In a drone's 44.4 V battery, this conductor takes the whole current from the first cell to the main fuse: 106 A for ten minutes, and 275 A in bursts. Measure from the fuse's screw axis and the upper face of the insulating sheet over the cells. The fuse's blade, 16 mm wide, lies with its underside 6 mm above the sheet and is held by an M6 screw at 5 N m, into a press-in nut 4 mm high that needs an 8.7 mm hole. The cell's tab, 20 mm wide and 0.5 mm thick, stands upright with its near face 15.5 mm from the axis and ends 1.5 mm below the sheet's face; the pouch begins 4 mm below that face. Tab and conductor are laser welded from above. The sheet, 1 mm thick, is slid in afterwards; its slot for the conductor reaches from 12.75 to 18.75 mm from the axis. On the other side the fuse's body begins 10.9 mm from the axis. The conductor is held while the screw is tightened, so that the torque doesn't reach the weld. One goes into each of 3,000 batteries a year.

Copper as wide as the tab, 20 mm, and 2 mm thick gives 40 mm². That is 106 / 40 = 2.65 A/mm² in hover and 6.9 in bursts, modest for a run this short. A round cable would need a lug at one end and couldn't be welded flat to the tab.

The bar is a simple angle. Its flat stands on the nut, 4 mm above the sheet, so its upper face meets the fuse's blade at 6 mm. Its leg turns down against the tab's near face and overlaps it by 2 mm, over the full 20 mm width, for the weld. It stops 0.5 mm above the pouch.

For 3,000 a year I laser-cut the blank and bend it once, with a 2 mm inside radius; a press tool would hardly pay. Tin keeps the bolted joint from tarnishing, but the leg is masked and stays bare, so that no tin gets into the weld.

CAD program (CadQuery, mm):

```python
"""Plus busbar. Its origin lies on the screw's axis, in the underside of the flat, 4 mm above the sheet; z points up and y toward the tab."""

import cadquery as cq

WALL = 2  # floor of the battery case
CASE_LOW = 83
CELL = (92, 10.5, 196)
CELLS = 12
FOAM_T = 3
COVER_T = 1
CELL_TOP = CASE_LOW + WALL + FOAM_T + CELL[2]
DECK_Z = CELL_TOP + FOAM_T + COVER_T
BUS_W, BUS_T, BUS_Y, TAB_T, TAB_H = 20, 2, 42, 0.5, 2.5  # the busbar is as wide as the cell's tab
CLINCH = {4: (5.4, 7.9, 2), 5: (6.4, 8.7, 2), 6: (8.7, 11, 4)}  # shank, body and height

CELL_YS = [(k - (CELLS - 1) / 2) * CELL[1] for k in range(CELLS)]
BUS_RISE = CLINCH[6][2]
LINK_Z = CELL_TOP + TAB_H - BUS_T
BUS_Z = DECK_Z + BUS_RISE
BUS_HEEL = CELL_YS[-1] - TAB_T / 2 - BUS_Y
BUS_LEG = BUS_Z - LINK_Z

t, heel = BUS_T, BUS_HEEL
half = BUS_W / 2
bar = (
    cq.Workplane("YZ")  # sketches in (y, z)
    .polyline([(-half, 0), (heel - t, 0), (heel - t, -BUS_LEG), (heel, -BUS_LEG), (heel, t), (-half, t)])
    .close()
    .extrude(half, both=True)
    .edges(cq.selectors.NearestToPointSelector((0, heel - t, 0)))
    .fillet(t)
    .edges(">Y and >Z")
    .fillet(2 * t)
    .edges("|Z and <Y")
    .fillet(2)
    .faces(">Z")
    .workplane(origin=(0, 0, 0))
    .hole(CLINCH[6][0])
)

result = bar
```
